Under the tail of a quadcopter we need a rubbing piece that also holds a removable receiver bay.

x runs aft, y from the centre plane, z up from the ground. It bears on a flat plate whose underside is at z = 15. Two M3 button screws, heads 5.7 mm across, come up through it at x = 63, y = ±11.2, and clamp posts above the plate; they must not loosen. Two other screw heads, 3.8 mm across, hang 2 mm below the plate at x = 49.25, y = ±12.75.

The bay slides in from behind, against the plate. Its tongue is 13.4 mm wide, starts at x = 60.7 and reaches down to z = 9.7. On each flank a catch stands out to y = 7.25 at x = 65 to 65.6, from z = 15 to 13. The bay's wider rear part begins at x = 72.1, and the antenna hooks under it hang down to z = 3.85.

On rough ground the belly may strike in a 1 m fall of the 950 g craft. 2,000 a year.

It must take scrapes and let a catch snap past, and TPU does both. Injection moulding gives the tunnel and the recesses for the catches in one piece.

The tunnel is open at the top, so the plate is its ceiling and the core pulls straight out. It has 0.15 mm of play on each side of the tongue. Recesses in its flanks match the catches, and the soft walls spread as the bay goes in. Under the tongue lies a floor of about 1.3 mm. Its underside is at z = 8.3 to 8.5, and the bay's hooks just behind it hang about 4.5 mm lower, so with a plain floor they would scrape and strike first. Two ribs 3 mm thick therefore take the rubbing. They run fore and aft under the floor between the screw wells, straight ahead of the hooks at y = ±3.75, and reach down to z = 2.8, 1 mm below the hooks. Their fronts slope, to ride over a stone, and they end over 1 mm short of the hooks, which spring forward by 0.5 mm as the antenna clips in. That cures the scrape but not the fall: 0.95 kg from 1 m brings 9.3 J, and the two ribs, 11 mm long at the root and 7 mm at the sole, in TPU of some 50 MPa, take at most about 0.3 J before they have given that 1 mm and the hooks strike. To spare the hooks in a fall too, the bay's designer is asked to move the antenna out from under the bay, so that nothing there hangs below z = 9.7. Until it moves, the hooks still strike in such a fall.

Screws squeeze TPU until it creeps. Each therefore seats on a steel sleeve, 4.5 mm across and 2.5 mm long, in a 4.4 mm hole. The seat is 2.65 mm thick, so it is nipped by 0.15 mm before the sleeve stops the screw; only its front fifth, where the flange is 2.4 mm thick, stays free. Wells 6 mm across keep the heads 2.5 mm above the underside, but at the sloping front the heads stand out by up to 1.1 mm, where their steel must bear a scrape.

A thin flange runs forward to x = 51.6, just short of the other screw heads. The rear face leans forward a little going down, because the mould's halves shut against each other there.

The model, in CadQuery:

```python
"""Skid."""

import cadquery as cq

BOTTOM_Z = 6.5
PLATE_T = 2.5
ARM_T = 6
ARM_Z = BOTTOM_Z + PLATE_T
DECK_Z = ARM_Z + ARM_T
POST_X, POST_Y = (-39, 12, 63), 11.2
SLEEVE_HOLE = 4.4
LONG_SLEEVE = 2.5
SLEEVE_SQUEEZE = 0.15
DRAFT = 1
SCREW_HEAD_ROOM = 6.2
SKID_SKIN = [(58.8, 15.7, DECK_Z), (72, 15.7, DECK_Z), (64.5, 15.2, 8.3), (71.6, 15.2, 8.5)]  # the rear face leans as a shut-off
SKID_KEEL = [(58.5, 8.4, DECK_Z), (71, 8.4, DECK_Z), (59.3, 8, 8.4), (71, 8, 8.5)]
SKID_RIB = [(59.5, 1.6, 9), (70.8, 1.6, 9), (63.5, 1.5, 2.8), (70.7, 1.5, 2.8)]  # takes the rubbing, 1 mm below the bay's hooks
SKID_RIB_Y = 3.75  # straight ahead of those hooks
SKID_FLANGE, SKID_SEAT = (51.6, 15, 2.4), LONG_SLEEVE + SLEEVE_SQUEEZE
BAY_X = 60.7
BAY_HALF = 6.7
BAY_Z = 9.7
BAY_PLAY = 0.15
BARB_X = 65
BARB = 0.55


def pairs(points):
    """Each point and its mirror image across the centre plane."""
    return [(p[0], side * p[1], *p[2:]) for p in points for side in (-1, 1)]


def faceted(points):
    """The symmetric faceted body that spans (x, half width, z) corners."""
    a0, a1, b0, b1, c0, c1, d0, d1 = [cq.Vector(*p) for p in pairs(points)]
    polygons = [
        (a0, b0, b1, a1),
        (c0, d0, d1, c1),
        (a0, c0, c1, a1),
        (b0, d0, d1, b1),
        # each flank folds along the diagonal that keeps the body convex
        (a0, b0, c0),
        (b0, d0, c0),
        (a1, b1, c1),
        (b1, d1, c1),
    ]
    faces = [cq.Face.makeFromWires(cq.Wire.makePolygon(p, close=True)) for p in polygons]
    return cq.Workplane(obj=cq.Solid.makeSolid(cq.Shell.makeShell(faces)))


POSTS = pairs([(x, POST_Y) for x in POST_X])


def barb(grow=0):
    """The catch on the receiver bay's flank: a lead-in of 16 degrees forward, a ramp of 30 degrees aft."""
    y = BAY_HALF - 0.3
    return (
        cq.Workplane("XY", origin=(0, 0, DECK_Z))
        .polyline([(BARB_X + 2.1, y), (BARB_X + 0.6, BAY_HALF + BARB), (BARB_X, BAY_HALF + BARB), (BARB_X - 3, y)])
        .close()
        .offset2D(grow, "intersection")
        .extrude(-2.2)
    )


def skid_tunnel():
    half = BAY_HALF + BAY_PLAY
    catch = barb(0.05)
    return (
        faceted([(BAY_X - BAY_PLAY, half, DECK_Z), (75, half, DECK_Z), (BAY_X - 0.05, half - 0.1, BAY_Z), (75, half - 0.1, BAY_Z)])
        .union(catch)
        .union(catch.mirror("XZ"))
    )


x, half, thick = SKID_FLANGE
part = (
    faceted(SKID_SKIN)
    .union(faceted(SKID_KEEL))
    .union(faceted([(x, half, DECK_Z), (63, half, DECK_Z), (x + 0.1, half - 0.3, DECK_Z - thick), (63, half - 0.3, DECK_Z - thick)]))
)
for side in (-1, 1):
    part = part.union(faceted(SKID_RIB).translate((0, side * SKID_RIB_Y, 0)))
part = part.cut(skid_tunnel())

# screw head room, opening downwards from the seats
seat = cq.Plane(origin=(0, 0, DECK_Z - SKID_SEAT), xDir=(1, 0, 0), normal=(0, 0, -1))
part = part.cut(
    cq.Workplane(seat).pushPoints(POSTS[4:]).circle((SCREW_HEAD_ROOM - 0.2) / 2).extrude(6, taper=-DRAFT)
)
part = part.cut(cq.Workplane("XY").pushPoints(POSTS[4:]).circle(SLEEVE_HOLE / 2).extrude(DECK_Z))

result = part
```
